Water enters a pool cleaner through a rotating joint, and this is the turning half: it must spin freely while up to 2.1 bar pushes it outwards. Measured along the axis from the end of the fixed neck, the neck's bore is 28.4 mm, a PTFE washer 28.4 x 32.4 mm lies at 2.7 to 3.2 mm, a guide bush of 28.4 mm bore follows up to 8.1 mm, and the surrounding cap, whose bore is 33 mm from the neck's end to 4.1 mm, ends at 8.1 mm too. Beyond it a separate hose spout, 29.2 mm across with a socket of 25.1 mm and 5 mm depth, is to lean 24° from the axis without touching the cap; sun, chlorine and 60 l/min are the conditions, and the yearly number is 40,000.

At 2.1 bar the water, which also gets round the collar's rim, lifts the stem with up to 0.21 × 824 mm² = 173 N. A collar 32.4 mm across and 2.4 mm thick takes this against the washer. Over its whole face the washer sees 173 / 191 mm² = 0.9 MPa, and the collar's root sees at most 0.8 MPa in shear, so ASA is strong enough, and it stands the sun.

For this the collar's face toward the washer is flat and square to the axis, 2.4 mm above the collar's underside. If it fell by even 0.3 mm from the stem to the rim, to ease it out of the mould, it would bear only on the washer's inner edge, where the PTFE would creep. So only the underside has that slope, and the mould is polished along the draw where it forms the flat face.

The stem is 28 mm across, 0.2 mm free all round in the bush. An 8 mm foot below the collar enters the neck's bore, so the stem is guided on both sides of the collar and can't tip when the hose pulls.

The bend lies 21 mm up. The spout's lowest edge then clears the cap by about 7 mm at every angle.

A core can only draw straight, so the stem ends at the bend in a 25 mm spigot, and the spout is cemented on. The mould parts in the plane of the bend, with a slide for the bore. Walls are about 2.4 mm, which leaves 23 mm for the water, narrowing to 18 mm at the bend. The straight core crosses the leaning spigot, so the wall there runs from about 1 to 3.5 mm.

The model, in build123d:

```python
"""Swivel stem; z = 0 is the collar's underside, 0.1 mm beyond the neck's end, and z points out toward the spout."""

import math
from build123d import *

WALL = 2.4
LEAST = math.tan(math.radians(0.6))  # draft of the bore
LAP = 5
STEM_D = 28
STEM_FLANGE = 32.4
STEM_L = 21
SPOUT_BEND = 24


def profile(points, plane=Plane.XZ):
    """A closed sketch of lines; a point with a third entry is the middle of an arc."""
    ring, edges, k = [*points, points[0]], [], 0
    while k < len(points):
        if len(ring[k + 1]) == 3:
            edges.append(Edge.make_three_point_arc(ring[k], ring[k + 1][:2], ring[k + 2]))
            k += 2
        else:
            edges.append(Edge.make_line(ring[k], ring[k + 1]))
            k += 1
    return plane * Face(Wire(edges))


def turned(points, at=(0, 0, 0), way=(0, 0, 1), angle=360):
    """A profile of (radius, length) revolved about a line."""
    return Plane(at, z_dir=way) * Solid.revolve(profile(points), angle, Axis.Z)


def rod(start, end, diameter, slope=0):
    """A pin between two points that narrows by its draft."""
    run = Vector(end) - Vector(start)
    return turned([(0, 0), (diameter / 2, 0), (diameter / 2 - run.length * slope, run.length), (0, run.length)], start, run)


def post(at, start, end, diameter, slope=LEAST):
    return rod((*at, start), (*at, end), diameter, slope)


def beyond(place, height):
    return place * Solid.make_cylinder(60, 80, Plane.XY.offset(height))


BENT = Pos(0, 0, STEM_L) * Rot(-SPOUT_BEND, 0, 0)
SPOUT_LAP_D, STEM_FOOT, STEM_COLLAR = 25, 8, 2.4


def stem_core():
    return (post((0, 0), -STEM_FOOT, STEM_L + 8, STEM_D - 2 * WALL) - beyond(BENT, -WALL)) + post((0, 0.8), STEM_L - 10, STEM_L + 14, 18.4)


r, lap = STEM_D / 2, SPOUT_LAP_D / 2
with BuildPart() as stem:
    revolve(profile([(0, -STEM_FOOT), (r - 0.6, -STEM_FOOT), (r - 0.1, 0.5 - STEM_FOOT), (r - 0.1, 0), (STEM_FLANGE / 2, 0.3),
                     (STEM_FLANGE / 2, STEM_COLLAR), (r, STEM_COLLAR), (r, STEM_L + 8), (0, STEM_L + 8)]), Axis.Z)  # flat toward the washer
    add(BENT * turned([(0, 0.12 * lap), (2 * lap, -0.12 * lap), (2 * lap, 30), (0, 30)]), mode=Mode.SUBTRACT)
    add(BENT * turned([(0, -1), (lap, -1), (lap, LAP - 0.8), (lap - 0.5, LAP - 0.3), (0, LAP + 1.4)]))
    add(stem_core(), mode=Mode.SUBTRACT)

result = stem.part
```
